Ten times a year, the base of a desktop robot needs the rear half of its housing, which must come off for service while the turret stays in place. Heights count from the bench and x, y from the turret's axis, x forward: the housing stands on a plate at 3 mm, covers a 148 mm square deck whose top at 64 mm has M3 threads at x −52, y ±64, and passes below a turning turret whose lowest edge is at 87 mm and round a turning column of 53 mm diameter. The front half meets it at x = 0, a connector panel 92 mm wide and 56 mm high stands in its back wall with its outer face at x −79, and bench bolt heads begin at y ±82; motor drivers inside give off heat. Facing forward, the turret hides both of these threads from above; turned about 50° to either side, it bares one of them.

The turret traps any one-piece cover, so the housing is split across the axis and this half slides out backward. Its top is at 86 mm, which leaves 1 mm under the turret.

I print it from PA12 powder. At ten a year this needs no mould, and the deep bosses need no supports. The wall is 2.5 mm and the outside 158 mm across, which clears the deck by 2.5 mm and the bolt heads by 3 mm.

Two 10 mm bosses reach down from the roof to the deck. Each is counterbored from above, so that a short M3 screw clamps only the last 3 mm. The half opening round the column has a 27.5 mm radius, 1 mm clear of it. The back is cut out 93 mm wide for the panel.

Five slots of 3 × 30 mm in each side wall let the heat out. The seam edge stops 0.2 mm short of the middle, so the two halves do not jam.

The model, in build123d:

```python
"""Rear shell. z = 0 is its foot on the plate, 3 mm above the bench."""

from build123d import *

CLEAR = {2: 2.4, 2.5: 2.9, 3: 3.4, 4: 4.5, 5: 5.5}
TABLE_D = 53
DECK_Z = 59
DECK_T = 5
BASE, SHELL_TOP, SHELL_WALL, SHELL_R, SHELL_SCREWS, SHELL_SEAM = 158, 86, 2.5, 12, (52, 64), 0.4
CHASSIS_T = 3
PANEL_W = 92
PANEL_H = 56
UP = (Align.CENTER, Align.CENTER, Align.MIN)
OVER = Rot(180, 0, 0)


def corners(length, width):
    return [(i * length / 2, j * width / 2) for i in (-1, 1) for j in (-1, 1)]


SHELL_BOSSES = corners(2 * SHELL_SCREWS[0], 2 * SHELL_SCREWS[1])
DECK_TOP = DECK_Z + DECK_T


def places(z, points, over=False):
    """Places on a flat face; over: the face looks down."""
    return [Pos(x, y, z) * (OVER if over else Rot()) for x, y in points]


def on_face(z, points, over=False):
    return Locations(*places(z, points, over))


way = -1

height = SHELL_TOP - CHASSIS_T
with BuildPart() as shell:
    with BuildSketch():
        RectangleRounded(BASE, BASE, SHELL_R)
    extrude(amount=height)
    fillet(shell.edges().group_by(Axis.Z)[-1], 7)
    with BuildPart(mode=Mode.SUBTRACT) as room:
        with BuildSketch():
            RectangleRounded(BASE - 2 * SHELL_WALL, BASE - 2 * SHELL_WALL, SHELL_R - SHELL_WALL)
        extrude(amount=height - SHELL_WALL)
        fillet(room.edges().group_by(Axis.Z)[-1], 7 - SHELL_WALL)
    with on_face(DECK_TOP - CHASSIS_T, SHELL_BOSSES):
        Cylinder(5, SHELL_TOP - DECK_TOP - 1, align=UP)
    with on_face(height, SHELL_BOSSES):
        CounterBoreHole(CLEAR[3] / 2, 3.2, SHELL_TOP - DECK_TOP - 3)
    Hole(TABLE_D / 2 + 1)
    with Locations((-BASE / 2, 0)):
        Box(4 * SHELL_WALL, PANEL_W + 1, PANEL_H - CHASSIS_T + 0.5, align=UP, mode=Mode.SUBTRACT)
    with BuildSketch(Plane.XZ):  # vents in both sides
        with Locations((way * 26, 30)):
            with GridLocations(8, 0, 5, 1):
                SlotOverall(30, 3, rotation=90)
    extrude(amount=BASE, both=True, mode=Mode.SUBTRACT)
    split(bisect_by=Plane.YZ.offset(way * SHELL_SEAM / 2), keep=Keep.TOP if way > 0 else Keep.BOTTOM)

result = shell.part
```
